This part holds one motor and one rotor of a toy quadcopter at the right distance; 400,000 a year. Datum: rotor axis, body seam z 0, u outboard.

- Motor: can 7 × 20, shaft down, lower face z −3.5, axis at u −9.75 once fitted. Two 0.6 mm leads come down its inboard side.
- Rotor: 2 mm shaft in two bronze bushes, 4 outside, 2 long, starting at z −3.6 and 14.1. Wheel radius 8.6, top at z −4.2 at most.
- Body: posts 8.8 from the axis at ±70°, 3 mm across at the top and 3.1 at the foot, with rests at z −1.2 below and sockets at z 0 above. At u −23 there is a rest at z −2.7, with a 3.1 mm boss above it ending at z −1.5 and a 1.4 mm screw through both.
- Pod: inside radius 12, open inboard into the arm. Its roof lies at z 6.1 to 7 over the wheel, higher over the motor, and at 11.6 to 12.5 within 4.2 of the rotor's axis, where it has a 6.3 mm hole. Its floor, at z −4, is open within 9.3 of the rotor's axis and 4.9 of the motor's.

Gears of module 0.3 depend on that 9.75. Expect 0.5 N of lift, 5 mN·m, vibration at 92 Hz, and crashes.

The distance between motor and shaft matters most, so the seats of the motor and of both bushes belong in one moulding. One half of its mould forms the motor's seat and the upper bush's; the lower bush's seat faces down and comes from the other half, so the halves must line up closely. Acetal is springy enough for press fits.

The rotor's tube is 19.3 mm long. Its seats of 3.95 mm press on the bushes by 0.05 and leave them 0.2 proud, so the wheel's hub runs on bronze.

The motor's sleeve is 10.9 mm tall, with a 6.92 mm seat that opens upward by draft; the can lands on a lip below. The sleeve swells away from the tube as the motor goes in, so I set it at 9.70. A web ties the two together.

Three supports make the carrier sit firmly: two eyes, 1.2 mm thick, on the posts, and a tail 2.7 mm deep that ends in a cup round the boss. The eyes' 3.3 mm holes have 0.2 mm of play on the posts' feet. A part ring joins them on the inboard side. Two ribs on the sleeve form a fork for the leads. It is meant to grip them but doesn't: side by side they are 1.2 mm wide, and draft opens its slot from 1.22 mm at the tail to 1.33 at the top. The ribs must stand 0.2 mm closer, for a slot of 1.02 to 1.13.

The part in build123d (millimetres):

```python
"""Drive carrier. Clamped between the shells at three places: two eyes and the tail."""

import math
from build123d import *

PITCH = 164  # between neighbouring rotors
ARM = PITCH / math.sqrt(2)
WALL = 1.0
RIB = 0.9
DRAFT = 1
COMB_SLOT = 1.2
CLEAR_D = 1.7
BOSS_D = 3.1
TIP_SCREW_U = 93
SHELL_SCREW_Z = -2.5  # a screw seat elsewhere in the body, from which the boss's end is set
BOSS_Z = SHELL_SCREW_Z + WALL  # where the upper shell's bosses end
POD_R = 13
GEAR_WINDOW_R = 9.3
POST_R = 8.8
POST_ANGLE = 70
POST_D = 3
EYE_D = 5.2
EYE_PLAY = 0.3  # over the post's top; the post's draft leaves 0.2 at the eye
MODULE = 0.3
PINION_TEETH = 9
GEAR_TEETH = 56
MOTOR_U = -MODULE * (PINION_TEETH + GEAR_TEETH) / 2
MOTOR_D, MOTOR_L, MOTOR_Z = 7, 20, -3.5  # coreless motor 720, shaft down
BUSH_D = 4
BUSH_L = 2
BUSH_PROUD = 0.2
BUSHES_Z = (-3.6, 14.1)
CARRIER_T, CARRIER_R, CARRIER_RING_W = 1.2, 11.5, 1.5
TAIL_U, TAIL_Z, TAIL_W, CUP_D = TIP_SCREW_U - ARM, BOSS_Z - CARRIER_T, 1.8, 5.2  # the tail ends in a cup round the upper shell's outer boss
TUBE_D, TUBE_BORE = 5.6, 3.1
SLEEVE_D, SLEEVE_TOP, SLEEVE_LIP, SLEEVE_GRIP = 8.95, 6.5, 0.85, 2.9
FORK_L = 1.1  # two ribs on the sleeve, meant to grip the motor's leads; the slot is still too wide
BUSH_PRESS = 0.05
MOTOR_PRESS = 0.08
SLEEVE_SWELL = 0.05  # the sleeve swells round the motor and moves it away from the shaft, so it is moulded this much nearer
SLEEVE_U = MOTOR_U + SLEEVE_SWELL
ON_Z = (Align.CENTER, Align.CENTER, Align.MIN)
UNDER_Z = (Align.CENTER, Align.CENTER, Align.MAX)


def polar(radius, angle):
    return radius * math.cos(math.radians(angle)), radius * math.sin(math.radians(angle))


def peg(d, tip, root, draft=DRAFT):
    """A drafted boss or core pin: d across at the height tip, wider at root."""
    way = math.copysign(1, root - tip)
    return Solid.make_cone(d / 2, d / 2 + abs(root - tip) * math.tan(math.radians(draft)), abs(root - tip), Plane((0, 0, tip), z_dir=(0, 0, way)))


def drafted(plan, root, tip, draft=DRAFT):
    """A plan at the height root, which narrows by the draft toward tip."""
    base = Plane((0, 0, root), z_dir=(0, 0, tip - root))
    solid = Solid.extrude(plan.face().translate(base.origin), (0, 0, tip - root))
    return solid.draft(solid.faces().sort_by(Axis.Z)[1:-1], base, draft) if draft else solid


def slab(length, width, corner=0.0):
    with BuildSketch() as plan:
        RectangleRounded(length, width, corner) if corner else Rectangle(length, width)
    return plan.sketch


POSTS = [polar(POST_R, side * POST_ANGLE) for side in (1, -1)]


def sector(inner, outer, angle):
    """Part of a ring, to the angle each side of +x."""
    with BuildSketch() as plan:
        Circle(outer)
        Circle(inner, mode=Mode.SUBTRACT)
        Polygon((0, 0), polar(2 * outer, -angle), (2 * outer, 0), polar(2 * outer, angle), align=None, mode=Mode.INTERSECT)
    return plan.sketch


low, high = BUSHES_Z[0] + BUSH_PROUD, BUSHES_Z[1] + BUSH_L - BUSH_PROUD
bush_seat, motor_seat = BUSH_D - BUSH_PRESS, MOTOR_D - MOTOR_PRESS
with BuildPart() as carrier:
    with BuildSketch():
        Circle(CARRIER_R)
        Circle(CARRIER_R - CARRIER_RING_W, mode=Mode.SUBTRACT)
        add(sector(CARRIER_R / 2, POD_R, POST_ANGLE), mode=Mode.SUBTRACT)
        with Locations(*[Rot(0, 0, a) * Pos(CARRIER_R / 2, 0) for a in (POST_ANGLE, 180, -POST_ANGLE)]):
            Rectangle(CARRIER_R - 1, CARRIER_RING_W)
        with Locations(*POSTS):
            Circle(EYE_D / 2)
            Circle((POST_D + EYE_PLAY) / 2, mode=Mode.SUBTRACT)
    extrude(amount=-CARRIER_T)
    with BuildSketch():
        with Locations(((TAIL_U + SLEEVE_U) / 2, 0)):
            Rectangle(SLEEVE_U - TAIL_U, TAIL_W)
        with Locations((TAIL_U, 0)):
            Circle(CUP_D / 2)
    extrude(amount=TAIL_Z)
    with Locations((TAIL_U, 0)):
        add(peg(BOSS_D + 0.2, BOSS_Z, 0, 5), mode=Mode.SUBTRACT)
        Hole(CLEAR_D / 2)
    with Locations(*[(SLEEVE_U - SLEEVE_D / 2, side * (COMB_SLOT + RIB) / 2) for side in (1, -1)]):  # fork for the leads
        add(drafted(slab(2 * FORK_L, RIB), TAIL_Z / 2, SLEEVE_TOP - 0.5, 0.5))
    add(peg(TUBE_D, high, 0, 0.55))
    add(peg(TUBE_D + 0.19, low, 0))
    with Locations((SLEEVE_U, 0)):
        add(peg(SLEEVE_D - 0.2, SLEEVE_TOP, 0, 0.75))
        add(peg(SLEEVE_D - 0.1, MOTOR_Z - SLEEVE_LIP, 0, 0.7))
    with Locations((SLEEVE_U / 2 + 0.7, 0)):  # web between tube and sleeve
        add(drafted(slab(4, RIB + 0.25), 0, SLEEVE_TOP - 1))
    with Locations((0, 0, MOTOR_Z)):  # room for the main gear
        Cylinder(GEAR_WINDOW_R - 0.2, 2 * SLEEVE_LIP, align=UNDER_Z, mode=Mode.SUBTRACT)
    add(peg(TUBE_BORE, low, high, 0.55), mode=Mode.SUBTRACT)
    with Locations((0, 0, BUSHES_Z[0]), (0, 0, BUSHES_Z[1])):
        Cylinder(bush_seat / 2, BUSH_L, align=ON_Z, mode=Mode.SUBTRACT)
    with Locations((SLEEVE_U, 0, MOTOR_Z)):
        Cylinder(motor_seat / 2, SLEEVE_GRIP, align=ON_Z, mode=Mode.SUBTRACT)
        add(peg(motor_seat, SLEEVE_GRIP, MOTOR_L, 0.52), mode=Mode.SUBTRACT)
        Cylinder(MOTOR_D / 2 - 1.2, 4 * SLEEVE_LIP, mode=Mode.SUBTRACT)
    mouths = [e for e in carrier.edges().filter_by(GeomType.CIRCLE) if abs(e.arc_center.Z - SLEEVE_TOP) < 0.01 and e.radius < MOTOR_D / 2 + 0.2]
    mouths += [e for e in carrier.edges().filter_by(GeomType.CIRCLE) if abs(abs(e.arc_center.Z - (low + high) / 2) - (high - low) / 2) < 0.01 and abs(e.radius - bush_seat / 2) < 0.01]
    chamfer(mouths, 0.25)

result = carrier.part
```
